- Spreads the light of a 5 mm blue LED at a robot's corner, so that people see it coming. Fitted at the right front corner and, turned half round, at the left rear: 6,000 a year.
- Datum: floor under the axle's middle. It sits on the outside of a skirt that ends 84 mm up; the shell above begins at 85 mm and must come off past the lens.
- The skirt's nose in plan, at 84 mm, is a fifth-order Bézier with points (±222.5, 110), (±222.5, 316) and (±73.4, 257) ahead of the axle. At 25 mm they are (±218, 110), (±218, 313) and (±72, 255).
- Seen squarely along the 45 degree diagonal, the LED lies 45 mm toward the nose and 79 mm up.
- A screw head, 7.6 mm across, lies 14 mm toward the flank and 58 mm up. It must stay reachable.

Polycarbonate takes knocks at a corner and passes the light. The lens is a shell that follows the skirt, 2.0 mm thick at the flank end and up to 2.2 mm round the corner, set off by 0.1 mm for adhesive, so it needs no screw.

Its outline is cut straight along the diagonal. The mould opens that way, and the edges have no undercut. Seen so, the lens is 118 mm long: 80 mm toward the nose, where the LED is, and 38 mm toward the flank. It is 8 mm high at the nose end, 17 mm where it is tallest, and 14 mm at the blunt end, which takes the gate.

Over the LED it spans roughly 69 to 82 mm and so covers the whole lamp. The upper edge stops at 84 mm, level with the skirt's rim, and leaves the shell above free. The lower edge stays at 67 mm or more, clear of the screw head, whose top is at 62 mm.

CAD program (CadQuery, mm):

```python
"""Right corner lens."""

import cadquery as cq

BOND = 0.1  # adhesive line
FLANK = 110  # the flanks are straight this far ahead of and behind the axle
SKIRT = [(25, 218, 264, 264), (84, 222.5, 266, 266)]
CORNER = cq.Plane((0, 0, 0), (1, 1, 0), (1, -1, 0))  # faces the right front corner
LENS = [(-80, 72), (-20, 67), (38, 70), (38, 84), (-20, 84), (-80, 80)]  # ends at the skirt's rim, so that the shells come off


def bow(half, start, end):
    """Control points of the full curve that closes the body in front and behind."""
    return [(half * u, start + (end - start) * v) for u, v in ((1, 0), (1, 1.32), (0.33, 0.94), (-0.33, 0.94), (-1, 1.32), (-1, 0))]


def outline(z, half, front, rear, inset=0):
    """The body in plan."""
    nose = bow(half - inset, -FLANK, inset - front)
    tail = bow(inset - half, FLANK, rear - inset)
    return cq.Workplane("XY", origin=(0, 0, z)).bezier(nose).lineTo(*tail[0]).bezier(tail).close().val()


def skirt_outline(z, inset):
    share = (z - SKIRT[0][0]) / (SKIRT[1][0] - SKIRT[0][0])
    return outline(*[a + (b - a) * share for a, b in zip(*SKIRT)], inset)


def skirt_hull(inset, low, high):
    return cq.Workplane(obj=cq.Solid.makeLoft([skirt_outline(low, inset), skirt_outline(high, inset)], True))


def make_right_corner_lens():
    prism = cq.Workplane(CORNER).workplane(offset=200).polyline(LENS).close().extrude(150)
    return skirt_hull(-2 - BOND, 60, 100).intersect(prism).cut(skirt_hull(-BOND, 55, 105))


result = make_right_corner_lens()
```
